A robot's wrist fork has an open pocket in each cheek, one with a belt drive and one with coiled leads. One cover must fit both sides.
- Datum: the cheek's outer face, with the bend axis as origin and x toward the forearm.
- Cheek outline: 64 mm radius about the origin, narrowing to 116 mm wide, and ending in a 58 mm radius about x = 155. The flat rim is 10 mm wide.
- M4 threads, 9 mm deep, at (-58.5, 0), (62, ±52.5) and (188.7, ±40.2).
- Belt side: shaft ends stand 18 mm proud at x = 0 and 154.5, within 17 mm of each centre.
- Lead side: leads stand 22 mm proud within 38 mm of the origin, 41 mm toward the forearm, and move.
- Close to the arc: spatter, heat and knocks against the work.
- 800 a year.

Spatter and knocks this close to the arc call for metal, and the weight hangs at the end of an arm, so I cast a thin shell in A356. One pattern serves all 800, because the outline and the five screws are symmetrical about the long axis.

The cover is 27 mm high with a 3.5 mm roof. That leaves 23.5 mm inside, 1.5 mm over the moving leads. A round boss over the bend axis keeps this height out to 38 mm radius. The sides slope inward, which draws from the sand and lets the wrist slide off an obstacle.

The rim follows the cheek. The screws lie only 5.5 mm from its edge, too close for closed counterbores, so each has an 8.5 mm notch open to the outside. Under each head 4.5 mm of metal remains, more than the screw's diameter.

The part in CadQuery (millimetres):

```python
"""Oval cover."""

import math
import cadquery as cq

STOCK = 2.5  # left on a casting's machined faces
CLEAR = 4.5  # M4
NOTCH, NOTCH_RUN = 8.5, 12  # the open seat of an M4 in a cover's rim: its width, and how far it runs outward


def polar(r, angle, centre=(0, 0)):
    return centre[0] + r * math.cos(math.radians(angle)), centre[1] + r * math.sin(math.radians(angle))


CHEEK_R = 64
CHEEK_HALF = 58
CHEEK_END = 155
SIDE_COVER_SCREWS = [(CHEEK_R, 180, 0), *((CHEEK_HALF, a, 62) for a in (90, -90)), *((CHEEK_HALF, a, CHEEK_END) for a in (-50, 50))]  # the rim's radius, the way to it, and from where
SIDE_COVER_SPOTS = [polar(r - 5.5, way, (x, 0)) for r, way, x in SIDE_COVER_SCREWS]


def cheek(z):
    """The outline of the cheeks and their covers: round about the bend axis, a little narrower behind."""
    r, half, blend = CHEEK_R, CHEEK_HALF, 40
    x = math.sqrt((r + blend) ** 2 - (half + blend) ** 2)
    tx, ty = x * r / (r + blend), (half + blend) * r / (r + blend)
    mx, my = polar(blend, (math.degrees(math.atan2(half + blend, x)) + 450) / 2, (x, half + blend))
    return (
        cq.Workplane("XY", origin=(0, 0, z))
        .moveTo(CHEEK_END, half)
        .lineTo(x, half)
        .threePointArc((mx, my), (tx, ty))
        .threePointArc((-r, 0), (tx, -ty))
        .threePointArc((mx, -my), (x, -half))
        .lineTo(CHEEK_END, -half)
        .threePointArc((CHEEK_END + half, 0), (CHEEK_END, half))
        .close()
    )


OVAL_RIM, OVAL_H, OVAL_BAND, OVAL_CROWN, OVAL_WALL = 6, 27, 10, 24, 3.5
OVAL_SEAT = 4.5  # metal under the screws' heads


def oval(z, inset):
    half = CHEEK_HALF - inset
    return (
        cq.Sketch()
        .rect(CHEEK_END + 2 * half, 2 * half)
        .vertices()
        .fillet(half - 0.01)
        .reset()
        .moved(cq.Location(cq.Vector(CHEEK_END / 2, 0, z)))
    )


def turn(points):
    """Revolves the half section (radius, height) about z."""
    return cq.Workplane("XZ").polyline(points).close().revolve(360, (0, 0), (0, 1))


def oval_cover_outer():
    # the drafted rim starts at the raw casting's face and is machined to z = 0
    rim = (
        cheek(-STOCK)
        .extrude(OVAL_RIM + 2 * STOCK, taper=4)
        .intersect(cq.Workplane("XY").box(600, 600, OVAL_RIM, centered=(True, True, False)))
    )
    crown = (
        cq.Workplane("XY")
        .placeSketch(oval(OVAL_RIM - 1, OVAL_BAND - 1), oval(OVAL_H, OVAL_CROWN))
        .loft()
        .faces(">Z")
        .edges()
        .fillet(5)
    )
    # round boss over the bend axis
    boss = (
        turn([(0, OVAL_RIM - 1), (CHEEK_R - OVAL_BAND + 1, OVAL_RIM - 1), (CHEEK_R - OVAL_CROWN, OVAL_H), (0, OVAL_H)])
        .faces(">Z")
        .edges()
        .fillet(5)
    )
    return rim.union(crown).union(boss)


def oval_cover_room():
    room = (
        cq.Workplane("XY")
        .placeSketch(
            oval(-STOCK, OVAL_BAND + 1),
            oval(OVAL_RIM - 2, OVAL_BAND + OVAL_WALL - 1),
            oval(OVAL_H - OVAL_WALL, OVAL_CROWN + 2),
        )
        .loft(ruled=True)
    )
    return room.union(
        turn([
            (0, -STOCK),
            (CHEEK_R - OVAL_BAND - 1, -STOCK),
            (CHEEK_R - OVAL_BAND - OVAL_WALL + 1, OVAL_RIM - 2),
            (CHEEK_R - OVAL_CROWN - 2, OVAL_H - OVAL_WALL),
            (0, OVAL_H - OVAL_WALL),
        ])
    )


cover = oval_cover_outer().cut(oval_cover_room())

# the screws' seats, open toward the rim
notch = (
    cq.Workplane("XY")
    .moveTo(NOTCH_RUN, NOTCH / 2)
    .lineTo(0, NOTCH / 2)
    .threePointArc((-NOTCH / 2, 0), (0, -NOTCH / 2))
    .lineTo(NOTCH_RUN, -NOTCH / 2)
    .close()
    .extrude(OVAL_H)
)
for (_, way, _), (x, y) in zip(SIDE_COVER_SCREWS, SIDE_COVER_SPOTS):
    cover = cover.cut(notch.rotate((0, 0, 0), (0, 0, 1), way).translate((x, y, OVAL_SEAT)))

result = (
    cover.copyWorkplane(cq.Workplane("XY", origin=(0, 0, OVAL_SEAT)))
    .pushPoints(SIDE_COVER_SPOTS)
    .hole(CLEAR, OVAL_SEAT + 3)
)
```
